The output end of a 28 mm stepping motor, whose shaft drives a lead screw. Datum: the face on the stator stack, outward positive.

- Stack: 28 square with corners cut by 2, bore 16.15. The 16 mm rotor starts 1.5 inside the bore, with an air gap of only 0.075, so the cap must centre on the bore.
- Bearing: 13 outside, 4 wide, from 0 to 4, bonded; it pushes outward with 6 to 68 N, a 37 N preload plus or minus 31 N of thrust. Only its outer ring may be touched.
- A 7 mm shaft nose passes out through the cap.
- Winding and insulator: between octagons 8.9 and 12.4 from the axis, up to 4.8 high.
- Four M2.5 tie screws on a 23 square enter 4.1 from the stack's side; four mounting screws enter the same places 3 from outside.
- Outer face: NEMA 11, pilot 22 x 2.
- 2,000 a year for this product; other motors share the part.

Because other motors share it, the cap can have a casting die. A380 forms the hollow for the winding, and the seats, the threads and the mounting face are machined. The hollow is an octagon 12.8 from the axis and 6 deep, which clears the 4.8 mm of insulator and leaves a 2 mm floor. The outside has 1.5° of draft and the hollow 3°.

A spigot of 16.13 centres the cap in the stack with 0.02 of play. It is 1.2 long and so stops 0.3 short of the rotor. The bearing's pocket, 13.02 across, is bored through the same spigot, which keeps their shared error small beside the air gap. A 9.5 hole clears the inner ring and the shaft.

The cap is 8 mm long. Its M2.5 holes run right through, so tie screws and mounting screws share them: 4.1 and 3 leave 0.9 between the tips. The pilot is 21.98 across and 2 high.

The model, in CadQuery:

```python
"""Front cap."""

from math import cos, radians, sin, tan
import cadquery as cq

LEAD_IN = 0.3
BEARING_695 = (5, 7.6, 13, 4)
BEARING_D = 13
SEAT_D = BEARING_D + 0.02  # room for the bearing's bond
BEARING_RELIEF_D = 9.5  # shoulders touch the outer ring only
FRAME, CORNER, CORNER_R = 28, 2, 1
TIE_PITCH, PILOT_D, PILOT_H = 23, 22, 2
PILOT_PLAY = 0.02
FRONT_L = 8
CAP_DRAFT, CORE_DRAFT = 1.5, 3  # the dies' draft
POLES = 8
STATOR_BORE = 16.15
CAP_ROOM = 12.8
CAP_ROOM_R = 1.5
FRONT_FLOOR = 2
CAP_FILLET = 0.8
HUB_D, HUB_STEP = 16.8, 0.3
SPIGOT_D, SPIGOT_H = STATOR_BORE - 0.02, 1.2


def turned(point, angle):
    c, s = cos(radians(angle)), sin(radians(angle))
    return point[0] * c - point[1] * s, point[0] * s + point[1] * c


def revolved(profile):
    return cq.Workplane("XZ").polyline(profile).close().revolve(360, (0, 0, 0), (0, 1, 0))


def rounded(points, radius):
    return cq.Sketch().polygon([*points, points[0]]).vertices().fillet(radius)


def frame_corners():
    half = FRAME / 2
    return [turned(p, 90 * k) for k in range(4) for p in ((half, half - CORNER), (half - CORNER, half))]


def octagon(apothem):
    corner = (apothem / cos(radians(180 / POLES)), 0)
    return [turned(corner, 360 / POLES * (k + 0.5)) for k in range(POLES)]


def cap_shell(length, floor):
    """The cast shell with its hollow. The face on the stator lies on z = 0, the cap above it."""
    depth = length - floor
    hub, hub_top = HUB_D / 2, HUB_D / 2 + depth * tan(radians(CORE_DRAFT))
    room = (
        cq.Workplane("XY")
        .placeSketch(rounded(octagon(CAP_ROOM), CAP_ROOM_R))
        .extrude(depth, taper=CORE_DRAFT)
        .cut(revolved([(0, 0), (hub, 0), (hub_top, depth), (0, depth)]))
        .faces(">Z")
        .edges()
        .fillet(CAP_FILLET)
    )
    return (
        cq.Workplane("XY")
        .placeSketch(rounded(frame_corners(), CORNER_R))
        .extrude(length, taper=CAP_DRAFT)
        .cut(room)
    )


def cap_seats(blank, bore_depth, hole_d):
    """The spigot that centres the cap in the stator's bore, and the bearing's pocket."""
    tip, bore = -SPIGOT_H, SEAT_D / 2
    base = cq.Workplane("XY", origin=(0, 0, tip))
    step = base.circle(CAP_ROOM - 1).extrude(SPIGOT_H + HUB_STEP)
    nose = base.circle(SPIGOT_D / 2).extrude(SPIGOT_H + HUB_STEP).faces("<Z").edges().chamfer(LEAD_IN)
    pocket = revolved([(0, tip), (bore + LEAD_IN, tip), (bore, tip + LEAD_IN), (bore, bore_depth), (0, bore_depth)])
    return (
        blank.cut(step)
        .union(nose)
        .cut(pocket)
        .faces(">Z")
        .workplane(origin=(0, 0, 0))
        .circle(hole_d / 2)
        .cutThruAll()
    )


body = cap_seats(cap_shell(FRONT_L, FRONT_FLOOR), BEARING_695[3], BEARING_RELIEF_D)
hole, rim, top = BEARING_RELIEF_D / 2, (PILOT_D - PILOT_PLAY) / 2, FRONT_L + PILOT_H
pilot = revolved([(hole, FRONT_L), (rim, FRONT_L), (rim, top - LEAD_IN), (rim - LEAD_IN, top), (hole, top)])

result = (
    body.union(pilot, clean=False)
    .faces(">Z")
    .workplane(origin=(0, 0, 0))
    .rarray(TIE_PITCH, TIE_PITCH, 2, 2)
    .hole(2.5, clean=False)
)
```
